On a rotor balancing machine, a hinged arch swings down over each journal. Its front end needs a seat and a latch on top of a steel post.

- Datum: the latch axis, 33 mm above the post's top. That top is 28 mm wide and reaches 31 mm in front of the axis and 41 mm behind it.
- The arch ends in a tongue 12 mm thick, rounded to 21 mm radius about a 6.2 mm hole. It comes down from above, about a hinge 302 mm behind.
- The latch is a spring plunger with an M10 x 1 thread 7.5 mm long, entered from the right. Its 6 mm pin reaches 13.4 mm past the seating face and withdraws by 6 mm.
- Hole and pin must line up while the arch simply lies there.
- A jumping rotor lifts the arch with 500 N at midspan, so 250 N here.
- Dry, dusty shop; 240 a year.

The fork has to stop the falling arch at the right height and then hold it.

- **Floor:** it lies 12 mm above the post, which is 33 less the tongue's 21 mm radius. The resting tongue therefore has its hole on the plunger's axis.
- **Gap:** 12.2 mm, open at the top and both ends, so the 12 mm tongue swings in freely.
- **Cheeks:** 7.9 mm each. That takes the whole 7.5 mm thread, and the withdrawn pin, whose tip is then 7.4 mm from the outer face, stays 0.5 mm inside the cheek. Only the right cheek is tapped.
- **Strength:** the pin pulls 7 mm off the cheek's middle, which gives 250 x 7/(32 x 7.9²/6) = 5 N/mm² beside the thread; the plunger sets the thickness, not the load.
- **Screws:** two M6, 28 mm apart, stand in the gap. With a 0.7 mm lock washer under each, their 6 mm heads are sunk 1.1 mm below the floor, or the tongue would land on them.

It is milled from C45 and blackened; 240 a year would not pay for a forging die.

The model, in CadQuery:

```python
"""Latch fork. The origin is on the post's top, 33 mm below the latch axis; x points to the right and y to the rear."""

import cadquery as cq

POST_T = 28
ARCH_LEG = 42
ARCH_TONGUE = 12
FORK_L, FORK_FLOOR, FORK_PIN, FORK_SCREW_Y = 60, 11, 33, 14
LATCH_FLOOR = FORK_PIN - ARCH_LEG / 2  # the shut arch rests here, with its hole in line with the plunger
FORK_GAP = ARCH_TONGUE + 0.2
FORK_SINK = 6.8
FORK_ROUND = 6.5


def fork(floor=FORK_FLOOR):
    """Two round-topped cheeks on a foot, which two screws hold on a post."""
    foot, cheek = FORK_L / 2, ARCH_LEG / 2
    body = (
        cq.Workplane("YZ", origin=(-POST_T / 2, 0, 0))
        .moveTo(-foot, 0)
        .lineTo(foot, 0)
        .lineTo(foot, FORK_FLOOR)
        .lineTo(cheek + FORK_ROUND, FORK_FLOOR)
        .tangentArcPoint((cheek, FORK_FLOOR + FORK_ROUND), relative=False)
        .lineTo(cheek, FORK_PIN)
        .threePointArc((0, FORK_PIN + cheek), (-cheek, FORK_PIN))
        .lineTo(-cheek, FORK_FLOOR + FORK_ROUND)
        .tangentArcPoint((-cheek - FORK_ROUND, FORK_FLOOR), relative=False)
        .lineTo(-foot, FORK_FLOOR)
        .close()
        .extrude(POST_T)
    )
    gap = (
        cq.Workplane("XY", origin=(0, 0, floor))
        .rect(FORK_GAP, FORK_L)
        .extrude(FORK_PIN + ARCH_LEG - floor)
    )
    return (
        body.cut(gap)
        .copyWorkplane(cq.Workplane("XY", origin=(0, 0, floor)))
        .pushPoints([(0, -FORK_SCREW_Y), (0, FORK_SCREW_Y)])
        .cboreHole(6.6, 11, floor - (FORK_FLOOR - FORK_SINK))
    )


plunger = cq.Workplane("YZ", origin=(0, 0, FORK_PIN)).circle(10 / 2).extrude(POST_T / 2)  # M10 x 1 for the plunger
latch = fork(LATCH_FLOOR).cut(plunger)

result = latch
```
